We need the small wheel that runs under each end of the pool robot and guides it. It turns freely on a stainless pin, 4 mm across, held in a fork. Take the pin's centre as datum. The pool floor is 17 mm below when the robot stands level, and the wheel must then hang 0.5 mm clear. The fork's cheeks are 15.0 mm apart at the pin and 14.7 mm apart near the wheel's top; the fork's plate is 18.5 mm above the pin. The wheel rolls at about 0.3 m/s in chlorinated water with sand in it, and nobody will grease it. Worst load: someone sets the robot down, full of water, on this wheel alone, 120 N. Each robot has two, so 60,000 a year.

The floor gap fixes the diameter at 33 mm. I mould the wheel in acetal, which runs on wet steel without grease or a bearing. The bore is 4.24 mm, loose enough for grit to wash through. The hub is 14.4 mm long, which leaves 0.3 mm to each cheek, and the rim is narrower, 13.4 mm, so that only the hub can rub. The bore's draft opens it to 4.44 mm near the ends, so the pin bears on the middle few millimetres only. If 3 mm carry the 120 N, the bore sees about 120 / (4 × 3) = 10 MPa, and acetal yields at about 60 MPa.

A solid wheel would sink and cool slowly, so it has a 2.6 mm rim, a 2 mm web and six 1.4 mm ribs on each side. Both faces are alike and drafted from the middle plane, where the tool parts. The tool needs no slides.

The model, in CadQuery:

```python
"""End wheel. The origin is the pin's centre, and the pin runs along z; in the robot it lies level."""

import math
import cadquery as cq

DRAFT = 1
COVE = 1.2
ROOT = 0.6
AXLE, WEB = 4, 2
END_WHEEL = 33
END_WHEEL_WIDTH = 14

d = END_WHEEL
width = END_WHEEL_WIDTH

hub, rim_r, bore = AXLE / 2 + 2.3, d / 2 - 2.6, AXLE / 2 + 0.12
rib_top = width / 2 - 1.5


def sharp_inside(edge):
    """Whether an edge is one where a rib meets the web, the coves, the hub or the rim."""
    center = edge.Center()
    if not hub < math.hypot(center.x, center.y) < rim_r + 0.15:
        return False
    if not WEB / 2 - 1e-3 < center.z < rib_top + 1e-3:
        return False
    # round at the rib's top, where it ends at the hub and rim; along its foot, all but the coves' own circles
    at_top = abs(center.z - rib_top) < 1e-3
    return (edge.geomType() == "CIRCLE") == at_top


# upper half of the wheel
points = [
    (bore, 0),
    (d / 2, 0),
    (d / 2 - 0.2, width / 2 - 1.2),
    (d / 2 - 1.1, width / 2 - 0.3),
    (rim_r + 0.15, width / 2 - 0.3),
    (rim_r, WEB / 2),
    (hub + 0.15, WEB / 2),
    (hub, width / 2 + 0.2),
    (bore + 0.5, width / 2 + 0.2),
    (bore + 0.1, width / 2 - 0.2),
]
section = cq.Sketch().polygon(points + points[:1]).vertices(">>Y[1]").fillet(COVE).reset()
part = cq.Workplane("XZ").placeSketch(section).revolve(360, (0, 0), (0, 1))

ribs = (
    cq.Workplane("XY")
    .polarArray((hub + rim_r) / 2 + 0.2, 0, 360, 6)
    .rect(rim_r - hub + 1.6, 1.4)
    .extrude(rib_top, taper=DRAFT)
)

part = part.union(ribs).edges().filter(sharp_inside).fillet(ROOT)

result = part.mirror("XY", union=True)
```
